- Anchors a fixed gear pin in the glass-filled nylon deck of a servo, and is the surface on which the lowest gear rests.
- Datum: underside of the deck, Z up. Nothing may project below Z 0.
- Deck: a 4.0 hole bored right through a 6.4 boss, whose top is at Z 1.5.
- Pin: hardened steel, ground to 1.992, pressed in from above. It must stay put when the cover is lifted off.
- Gear: steel, end face 3.6 across at Z 1.85, turning at up to 5,400 rpm in grease. An aluminium wheel starts at Z 2.0 and overhangs the whole boss.
- Side load from the pin: 46 N in a stall.
- -20 to 60 °C.
- One per servo, 20,000 servos a year.

Pressed straight into nylon, the pin would bear at 46 / (2 x 1.5) = 15 MPa. A bush with a 4 mm body, which bears over the 1.1 above its lead-in, spreads that to 46 / (4 x 1.1) = 10 MPa, and gives the gear a metal face to run on.

Brass turns quickly from bar and runs well against greased steel. The body is knurled to 4.04, a press of about 1% in the nylon, with a 0.3 lead-in at the bottom. It is 1.4 long in a 1.5 hole, so it stays 0.1 inside the deck.

The flange sets the height. It is 5.0 across, wider than the gear's end face, and 0.3 thick. Its top is at Z 1.8, which leaves 0.05 under the gear and 0.2 under the wheel.

The bore is reamed to 1.98, a 0.012 press on the pin. A 0.3 chamfer at the flange guides the pin in from above.

The model, in OpenSCAD:

```openscad
// Deck bush.

$fn = 96;

nylon_press = 0.04;
deck_bush_bore = 1.98;  // the centre pin is pressed into it
deck_bush_d = 4;
deck_bush_l = 1.4;
deck_flange_d = 5;
deck_flange_t = 0.3;
edge = 0.15;
lead_in = 0.3;

// Flange on z = 0, body below.
module flanged_bush(bore, outside, length, flange_d, flange_t) {
    hole = bore / 2;
    body = (outside + nylon_press) / 2;
    rotate_extrude()
        polygon([
            [hole, edge - length],
            [hole + edge, -length],
            [body - edge, -length],
            [body, lead_in - length],
            [body, 0],
            [flange_d / 2, 0],
            [flange_d / 2, flange_t],
            [hole + lead_in, flange_t],
            [hole, flange_t - lead_in]
        ]);
}

flanged_bush(deck_bush_bore, deck_bush_d, deck_bush_l, deck_flange_d, deck_flange_t);
```
